Design the part that carries a stepper motor beside a worm and holds their gears in mesh. Datum: the worm's axis, on the end face of the worm's carrier; x and y in that face.

- An M12 × 1 threaded sleeve stands out of the carrier round the worm, with a locknut. The carrier also has an M3 thread at (−3.8, 13).
- Motor: 42 mm square, 0.19 kg, axis at (48.2, 13), front face at the datum, body on the carrier's side. Pilot 22 mm, four M3 threads on a 31 mm square.
- An idler gear turns on a 4 mm steel stud at (29.8, 5.9), in front of the datum. It meshes with gears on the worm and on the motor.
- Plastic covers close on both sides, over gears up to 35 mm across. Their screws pass at (77.2, 13) and (48.2, 42).
- The whole drive turns round a setting circle 65 mm across, which fills y = −23 to −13. Its axis runs along y at x = −20.8, 30 mm behind the datum.
- Dew, −10 to 40 °C; 4,000 a year.

Three axes must keep their distances, 30.4 mm from worm to idler and 19.7 mm from idler to motor. One flat plate holds all three. It is 2 mm steel, laser cut and zinc plated.

A 12.15 mm hole centres the plate on the threaded sleeve, whose locknut then clamps it. One M3 screw stops it from turning. A 22.15 mm hole centres the motor by its pilot, and the four screw holes have clearance.

The stud's hole takes part in both meshes, so it is reamed to 4 mm in a jig. The stud stands 19.7 mm from the motor's axis, so the motor's face covers it. The hole is therefore countersunk to 5.6 mm on that side, and the stud is riveted flush.

The outline, about 98 × 63 mm, closes the gear cover's open side but for one corner, and two small ears take the covers' screws. That corner is rounded to 21 mm to clear the setting circle, which leaves a slit of up to 1.3 mm inside the cover's wall. The motor's weight at 50 mm gives only 0.09 N m, well under 10 MPa in the sheet.

CAD program (build123d, mm):

```python
"""Dec motor bracket. The worm's axis stands at DEC_WORM, (20.8, 77); Z = 0 is the carrier's end face, and Z points away from carrier and motor."""

import math
from build123d import *

CUT = Mode.SUBTRACT
Z = Vector(0, 0, 1)


def sin(degrees):
    return math.sin(math.radians(degrees))


def cos(degrees):
    return math.cos(math.radians(degrees))


def tan(degrees):
    return math.tan(math.radians(degrees))


def polar(radius, degrees, centre=(0, 0)):
    return centre[0] + radius * cos(degrees), centre[1] + radius * sin(degrees)


def bearing(start, end):
    """The direction from one point of a sketch to another, in degrees."""
    return math.degrees(math.atan2(end[1] - start[1], end[0] - start[0]))


def hole(at, along, d, depth, **more):
    """A drilled hole, depth to the end of its full diameter; more: tap, tap_depth, pitch, ream, countersink."""
    return dict(at=tuple(Vector(at)), along=tuple(Vector(along)), d=d, depth=depth, **more)


WORM_MODULE = 0.5
WORM_PITCH_D = 9
DEC_TEETH = 65
LEAD_ANGLE = math.degrees(math.atan(WORM_MODULE / WORM_PITCH_D))
DEC_WORM = ((WORM_MODULE * DEC_TEETH / cos(LEAD_ANGLE) + WORM_PITCH_D) / 2, 77)
BRACKET_TAP = (-3.8, 13)
SPUR_MODULE = 0.4
PINION_TEETH = 12
PINION_SHIFT = 0.3
GEAR_TEETH = 66
DEC_IDLER_TEETH = 86
MOTOR_PILOT = 22
MOTOR_BOLTS = 31
BRACKET_SHEET = 2
DEC_MOTOR = (69, 90)
DEC_HOOD = [(4.5, 60.5, 14), (48, 60.5, 20), (93, 66, 6), (93, 114, 6), (46, 114, 8), (30, 96, 10), (4.5, 94, 11)]
DEC_EARS = [(98, 90), (69, 119)]


def segments(corners):
    """The lines and arcs round an outline of corners (x, y) or (x, y, radius): (start, end, radius), positive where it turns left."""
    bends = []
    for before, corner, after in zip([corners[-1], *corners], corners, [*corners[1:], corners[0]]):
        here, radius = Vector(corner[:2]), corner[2] if len(corner) > 2 else 0
        come, go = (here - Vector(before[:2])).normalized(), (Vector(after[:2]) - here).normalized()
        turn = math.atan2(come.cross(go).Z, come.dot(go))
        reach = radius * math.tan(abs(turn) / 2)
        bends.append((here - come * reach, here + go * reach, math.copysign(radius, turn)))
    lines = [(bend[1], following[0], 0) for bend, following in zip(bends, [*bends[1:], bends[0]])]
    return [((a.X, a.Y), (b.X, b.Y), r) for pair in zip(bends, lines) for a, b, r in pair if (a - b).length > 1e-6]


def inset(corners, distance):
    """An anticlockwise outline moved inward."""
    moved = []
    for before, corner, after in zip([corners[-1], *corners], corners, [*corners[1:], corners[0]]):
        here, radius = Vector(corner[:2]), corner[2] if len(corner) > 2 else 0
        come, go = (here - Vector(before[:2])).normalized(), (Vector(after[:2]) - here).normalized()
        place = here + Z.cross(come + go) * (distance / (1 + come.dot(go)))
        moved.append((place.X, place.Y, radius and max(radius - distance * math.copysign(1, come.cross(go).Z), 0.3)))
    return moved


def arc_middle(start, end, radius):
    chord = math.dist(start, end)
    rise = abs(radius) - math.sqrt(max(radius**2 - chord**2 / 4, 0))
    return polar(math.copysign(rise, radius), bearing(start, end) - 90, ((start[0] + end[0]) / 2, (start[1] + end[1]) / 2))


def sketch(corners, plane=Plane.XY):
    edges = [Edge.make_three_point_arc(a, arc_middle(a, b, r), b) if r else Edge.make_line(a, b) for a, b, r in segments(corners)]
    return Face(Wire(edges)).moved(plane.location)


def prism(corners, start, end, draft=0, plane=Plane.XY, mode=Mode.ADD):
    """Extrudes an outline from one level of the plane to another, narrowing by the draft."""
    if draft:
        loft([sketch(corners, plane.offset(start)), sketch(inset(corners, abs(end - start) * tan(draft)), plane.offset(end))], ruled=True, mode=mode)
    else:
        extrude(sketch(corners, plane.offset(start)), end - start, dir=plane.z_dir, mode=mode)


def turned(profile, plane=Plane.XY, mode=Mode.ADD):
    """Revolves a profile of (radius, height) about the plane's normal."""
    revolve(sketch(profile, Plane(plane.origin, plane.x_dir, -plane.y_dir)), Axis(plane.origin, plane.z_dir), mode=mode)


def post(at, d, start, end, draft=0, plane=Plane.XY, mode=Mode.ADD):
    """A round boss or hole from one level of the plane to another, narrowing by the draft."""
    turned([(0, start), (d / 2, start), (d / 2 - abs(end - start) * tan(draft), end), (0, end)], plane.shift_origin(plane.from_local_coords(at)), mode)


def drill(holes):
    """Holes with the drill's point; threads at their major diameter."""
    for h in holes:
        radius, mouth = h["d"] / 2, h.get("countersink", 0) / 2
        wide, deep = h.get("tap", h.get("ream", h["d"])) / 2, h.get("tap_depth", h["depth"])
        entry = [(mouth, -1), (mouth, 0), (wide, mouth - wide)] if mouth else [(wide, -1)]
        step = [(wide, deep), (radius, deep)] if deep < h["depth"] else [(wide, h["depth"])] * (wide > radius)
        turned([(0, -1), *entry, *step, (radius, h["depth"]), (0, h["depth"] + radius / tan(59))], Plane(h["at"], z_dir=h["along"]), CUT)


def blank(corners, thickness, holes=()):
    """A flat piece with round holes (x, y, d)."""
    with BuildPart() as part:
        prism(corners, 0, thickness)
        for x, y, d in holes:
            post((x, y), d, -1, thickness + 1, mode=CUT)
    return part.part


STUD = 4
STUD_HEAD = 5.6


def gear_train(worm, worm_turn, motor, count):
    """Where the idler stands, and how far it and the pinion are turned to mesh with the worm's gear."""
    near, far, span = SPUR_MODULE * (GEAR_TEETH + count) / 2, SPUR_MODULE * ((PINION_TEETH + count) / 2 + PINION_SHIFT), math.dist(worm, motor)
    swing = math.degrees(math.acos((near**2 + span**2 - far**2) / (2 * near * span)))
    at = polar(near, bearing(worm, motor) + swing * (1 if worm_turn else -1), worm)
    meshed = lambda line, turn, driver, driven: line + 180 + 180 / driven + (line - turn) * driver / driven
    idler_turn = meshed(bearing(worm, at), worm_turn, GEAR_TEETH, count)
    return at, idler_turn, meshed(bearing(at, motor), idler_turn, count, PINION_TEETH)


def motor_bolts(centre):
    return [(centre[0] + x * MOTOR_BOLTS / 2, centre[1] + y * MOTOR_BOLTS / 2) for x in (-1, 1) for y in (-1, 1)]


DEC_IDLER, DEC_IDLER_TURN, DEC_PINION_TURN = gear_train(DEC_WORM, 0, DEC_MOTOR, DEC_IDLER_TEETH)
DEC_BRACKET_SCREW = (DEC_WORM[0] + BRACKET_TAP[0], DEC_WORM[1] + BRACKET_TAP[1])
DEC_BRACKET = [(*DEC_HOOD[0][:2], 21), *DEC_HOOD[1:3], (93, 82, 3), (102.5, 86, 4), (102.5, 94, 4), (93, 98, 3), DEC_HOOD[3], (77, 114, 3), (73, 123.5, 4), (65, 123.5, 4), (61, 114, 3), *DEC_HOOD[4:]]
DEC_BRACKET_HOLES = [(*DEC_MOTOR, MOTOR_PILOT + 0.15), (*DEC_WORM, 12.15), *[(*at, 3.4) for at in [*motor_bolts(DEC_MOTOR), DEC_BRACKET_SCREW, *DEC_EARS]]]
DEC_BRACKET_DRILLED = [hole((*DEC_IDLER, 0), Z, 3.8, 4, ream=STUD, countersink=STUD_HEAD)]

with BuildPart() as part:
    add(blank(DEC_BRACKET, BRACKET_SHEET, DEC_BRACKET_HOLES))
    drill(DEC_BRACKET_DRILLED)

result = part.part
```
